Lamps, monochromator and sample chamber of a spectrophotometer stand on this part, which keeps them aligned at 15 to 35 °C, carries under 10 kg and should itself be light, as the whole instrument may weigh 20 kg; 1,200 are needed a year. On its level top, in mm (x, y), stand lamps at (-82, 337) and (-81, 287), a source mirror (-150, 310), slits (0, 310 and 200), mirrors (197.5, 310 and 200), the grating's spindle (35, 255), splitter (-64, 200), folding mirror (-64, 100), a 286×198 box centred at (111, 252) and a 125×238 chamber centred at (-154, 132), drained at (-116, 120). It rests on 20 mm rubber mounts at (-190, 60), (-168, 385), (200, 246) and (140, 325), on a chassis 28 below its top, and keeps clear of supplies at x over -20, y under 122, posts at x over -14, y over 360, and a chassis screw at (-225, 330) and an earth stud at (-214, 305), both fastened from above with this part in place.

All the optics need one stiff floor, but a solid 18 mm plate of this outline would weigh 136,600 mm² x 18 mm x 2.7 g/cm³ = 6.6 kg. A gravity die casting in A356 with an 8 mm deck and 10 mm ribs weighs about half.

The ribs are all below: a rim about 5 mm thick and two 5 mm ribs that cross near the middle. The top stays flat, so every seat is machined on one face and all heights start from the same plane. Threads for the optics' mounts are cut straight into the deck.

The outline steps back at the front right for the supplies, at the rear right for the posts and at the left rear for the chassis screw and the earth stud. For release, the outside tapers by 2° and the bays by 3°. At the left rear inside corner the bay is rounded to suit, so the rim keeps its thickness there and the deck can feed it.

The rubber mounts' countersunk M6 screws sit 1.2 mm below the top, clear of whatever stands there.

The part in CadQuery (millimetres):

```python
"""Bench."""

import math

import cadquery as cq

CELL_X = -154
BOND = (-190, 262)
DECK = 8
RIB = 10
BUFFER_SINK = 1.2
BENCH_RIM, NOOK_R = 5.5, 5
BENCH = [(-235, 14), (-30, 14), (-30, 147), (260, 147), (260, 357), (-30, 357), (-30, 409), (-200, 409), (-200, 258), (-235, 258)]
BUFFERS = [(-190, 60), (-168, 385), (200, 246), (140, 325)]
SAMPLE_Y, EXIT_Y, ENTRANCE_Y, SPLIT_X = 100, 200, 310, -64
GRATING = (35, 255)
MIRROR_X = 197.5  # the mirrors work 9.3 degrees off axis, where they focus across the slit at their focal length of 200 x cosine
HALF_ANGLE = math.degrees(math.atan2(ENTRANCE_Y - GRATING[1], MIRROR_X - GRATING[0]))
BOX_X = (-32, 254)
BOX_Y = (153, 351)
BAFFLE_X = 150
BOX_SCREWS = [(x, y) for x in (BOX_X[0] + 7, BOX_X[1] - 7) for y in (BOX_Y[0] + 7, BOX_Y[1] - 7)] + [(BAFFLE_X, GRATING[1])]
FOOT_SCREWS = [(-13, -8), (-13, 8)]
FILTER_SCREWS = [(-13, -23), (-13, 23)]
OPTIC_T = 6
TILT_PLATE = 5
TILT_GAP = 8
WHEEL_X = 18
EARS = [(-17.5, -8), (17.5, -8)]
SOURCE = (-150, ENTRANCE_Y)
LAMP_R = 73
UV_ANGLE = 22
VIS_ANGLE = -18
SEAT_SCREWS = [(-19.5, 0), (19.5, 0)]
SOURCE_W = 20
STOP_D = 10
LAMP_HOUSE = ((-182, -37), (270, 408), 100)
HOOD = ((-91, -35), (66, 234), 80)
SHADE_Y = 368
ARM_R = 80
BALL_R = 4
THETA_RANGE = (-1, 45)
NUT_L = 25
ANVIL_T = 1
NUT_MIN, NUT_MAX = (round(ANVIL_T + BALL_R + ARM_R * math.sin(math.radians(a)), 2) for a in THETA_RANGE)
MOTOR_X = 128
MOTOR_PLATE = 7
BLOCK_T = 8
DRIVE_FEET = (-88, -38)
FLAG = (13, -55)
HOME_X = 17.3
HOUSING_SCREWS = [(17.5 * math.cos(math.radians(a)), 17.5 * math.sin(math.radians(a))) for a in (90, 210, 330)]
SENSOR_SCREWS = [(0, -10), (0, 10)]
CHAMBER_W = 125
CHAMBER_FEET = (85, 170)
TRAY_SCREWS = [(-40, 32), (40, 216)]
DRAIN = (38, 120)


def frame(x, y, turn=0):
    """A place on the bench, turned about the vertical."""
    return cq.Location((x, y, 0), (0, 0, 1), turn)


def spots(points, on):
    """Places at points in each of the frames."""
    return [(f * frame(x, y)).toTuple()[0][:2] for f in on for x, y in points]


def about(middle, width):
    return middle - width / 2, middle + width / 2


def inset(span, by):
    return span[0] + by, span[1] - by


DRIVE, CHAMBER = frame(*GRATING), frame(CELL_X, 0)
DRIVE_BLOCKS = [DRIVE * frame(x, 0) for x in (NUT_MIN - BLOCK_T / 2, NUT_MAX + NUT_L + BLOCK_T / 2, MOTOR_X - MOTOR_PLATE / 2)]
DRIVE_SCREWS = [(0, y) for y in DRIVE_FEET]
SENSOR = DRIVE * frame(HOME_X, FLAG[1])
SLITS = [frame(0, ENTRANCE_Y), frame(0, EXIT_Y)]
SPLITTER, FOLD = (frame(SPLIT_X, y, a) * frame(-2, aside) for y, a, aside in ((EXIT_Y, -45, -2), (SAMPLE_Y, 135, 0)))
STANDS = [*SLITS, SPLITTER, FOLD]
MIRRORS = [frame(MIRROR_X, y, 180 + s * HALF_ANGLE / 2) * frame(-OPTIC_T - TILT_PLATE - TILT_GAP, 0) for y, s in ((ENTRANCE_Y, 1), (EXIT_Y, -1))]
FILTER_FOOT = frame(WHEEL_X, ENTRANCE_Y, 180)
SOURCE_MOTOR = frame(*SOURCE, 90 + (UV_ANGLE + VIS_ANGLE) / 4)
SWING_STOPS = [frame(*SOURCE, a / 2) * frame(-21, s * (SOURCE_W + STOP_D) / 2) for a, s in ((VIS_ANGLE, 1), (UV_ANGLE, -1))]
LAMPS = [frame(SOURCE[0] + LAMP_R * math.cos(math.radians(a)), SOURCE[1] + LAMP_R * math.sin(math.radians(a))) for a in (UV_ANGLE, VIS_ANGLE)]
SHADE_SCREWS = [(x, SHADE_Y + 10) for x in (-150, -110)]
LAMP_COVER_SCREWS = [(LAMP_HOUSE[0][0] - 8, 370), (-75, LAMP_HOUSE[1][0] - 8)]
HOOD_SCREWS = [(SPLIT_X, y) for y in inset(HOOD[1], -8)]
CHAMBER_SCREWS = [(x, y) for x in about(0, CHAMBER_W + 17) for y in CHAMBER_FEET]


def rounded(points, z, r, nooks=(), nook_r=0):
    """A closed outline at height z, its corners rounded by r and its nooks by nook_r."""
    wire = cq.Wire.makePolygon([cq.Vector(x, y, z) for x, y in points], close=True)
    for radius, is_nook in ((r, False), (nook_r, True)):
        corners = [v for v in wire.Vertices() if (v.toTuple()[:2] in nooks) == is_nook]
        if corners:
            wire = wire.fillet2D(radius, corners)
        if not nooks:
            break
    return cq.Workplane("XY").add(wire).toPending()


def bench_casting():
    nooks = [BENCH[n] for n in (2, 5, 8)]
    part = rounded(BENCH, 2, 12, nooks, NOOK_R).extrude(-DECK - RIB - 2, taper=2)
    part = part.cut(cq.Workplane("XY", origin=(0, 200, 0)).box(600, 600, 5, centered=(True, True, False)))

    # four bays inside the rim, parted by two crossing ribs
    left, front = BENCH[0][0] + BENCH_RIM, BENCH[0][1] + BENCH_RIM
    right, back = BENCH[4][0] - BENCH_RIM, BENCH[4][1] - BENCH_RIM
    box_front, lamp_back = BENCH[2][1] + BENCH_RIM, BENCH[7][1] - BENCH_RIM
    nook = (BENCH[8][0] + BENCH_RIM, BENCH[8][1] - BENCH_RIM)
    (x0, x1), (y0, y1) = about(-33.5, 5), about(228, 5)
    bays = [
        [(left, front), (x0, front), (x0, y0), (left, y0)],
        [(left, y1), (x0, y1), (x0, lamp_back), (nook[0], lamp_back), nook, (left, nook[1])],
        [(x1, box_front), (right, box_front), (right, y0), (x1, y0)],
        [(x1, y1), (right, y1), (right, back), (x1, back)],
    ]
    for bay in bays:
        # the rim keeps its thickness round the nook
        outline = rounded(bay, -DECK - RIB, 6, [nook], NOOK_R + BENCH_RIM)
        part = part.cut(outline.extrude(RIB, taper=3).faces(">Z").edges().fillet(2))
    return part


holes = {
    3: [*spots(FOOT_SCREWS, STANDS + MIRRORS), *spots(FILTER_SCREWS, [FILTER_FOOT]), *spots(HOUSING_SCREWS, [DRIVE]),
        *spots(SENSOR_SCREWS, [SENSOR]), *spots(SEAT_SCREWS, LAMPS), *LAMP_COVER_SCREWS, *HOOD_SCREWS, *SHADE_SCREWS, BOND,
        *spots(CHAMBER_SCREWS + TRAY_SCREWS, [CHAMBER]), *spots(EARS, [SOURCE_MOTOR]), *spots([(0, 0)], SWING_STOPS)],
    3.4: spots(DRIVE_SCREWS, DRIVE_BLOCKS),
    4.5: BOX_SCREWS,
    14: [GRATING, *spots([DRAIN], [CHAMBER])],
}
bench = bench_casting()
for d, places in holes.items():
    bench = bench.cut(cq.Workplane("XY").pushPoints(places).circle(d / 2).extrude(-DECK - 3))
bench = bench.pushPoints(BUFFERS).cskHole(2 * 3.3, 2 * (6.72 + BUFFER_SINK), 90, depth=DECK)

result = bench
```
